- Cross member of a hand reel. It carries the housing of a spring-loaded brake, and also keeps slack line from climbing over the spool's rims.
- It spans two side frames whose inner faces are 108 mm apart. Each frame has two 5.5 mm holes, 30 mm apart, about a point 112.5 mm from the axle.
- Spool rims: 210 mm across. Line: 3 mm thick. The rims must turn freely.
- Brake housing: a 22 mm nose passes through toward the axle, 26 mm from mid-span. Its 48 mm flange sits on the outer face and has two M5 threads 36 mm apart across the span.
- Brake load: 76 N outward and 46 N sideways, at the drum's face 70 mm from the axle.
- Hall air, no water.
- Make 60 a year.

Two jobs set the section. The housing's flange is 48 mm across, so the bar is 50 mm wide. For the line, the inner face has to stand closer to the rims than the line is thick. At 12 mm thick it lies 112.5 − 6 − 105 = 1.5 mm off them, half a line.

That is a stock size of aluminium flat, sawn to 108 mm and drilled. Each end has two M5 threads, 14 mm deep, with 3.5 mm of metal on each side. Being 30 mm apart, they also stop the bar from turning under the brake's sideways drag.

The housing's nose has a 22.4 mm hole, with a 5.5 mm screw hole on each side of it. This is the weakest section, with 16.6 mm of width left. As a plain beam the bar bends there by 76 × 28 × 80 / 108 = 1,580 N mm, or about 4 MPa.

CAD program (build123d, mm):

```python
"""Brake bar."""

from build123d import *

CHEEK_SPAN = 108
DRUM_AT = 26
BRAKE_BAR = (50, 12)
BRAKE_BAR_SCREWS = 30
HOUSING_SCREWS = 36
HOUSING_NOSE = (22, 44)
TAP_DEPTH, DRILL_DEPTH, TAP_DRILL = 14, 17, {4: 3.3, 5: 4.2, 6: 5, 16: 14}
CLEAR = {2: 2.4, 3: 3.6, 5: 5.5, 6: 6.6, 8: 8.4, 12: 12.4, 22: 22.4, 34: 34.5}  # clearance holes
BRAKE_BAR_HOLES = [(0, -DRUM_AT, CLEAR[HOUSING_NOSE[0]]), *((k * HOUSING_SCREWS / 2, -DRUM_AT, CLEAR[5]) for k in (-1, 1))]
section = BRAKE_BAR
screws = BRAKE_BAR_SCREWS
holes = BRAKE_BAR_HOLES

with BuildPart() as bar:
    Box(section[0], CHEEK_SPAN, section[1])
    for x, y, d in holes:
        with Locations((x, y)):
            Hole(d / 2)
    for side in (-1, 1):
        with Locations(Rot(90 * side, 0, 0) * Pos(0, 0, CHEEK_SPAN / 2)), GridLocations(screws, 0, 2, 1):
            CounterBoreHole(TAP_DRILL[5] / 2, 2.5, TAP_DEPTH, DRILL_DEPTH)  # M5

result = bar.part
```
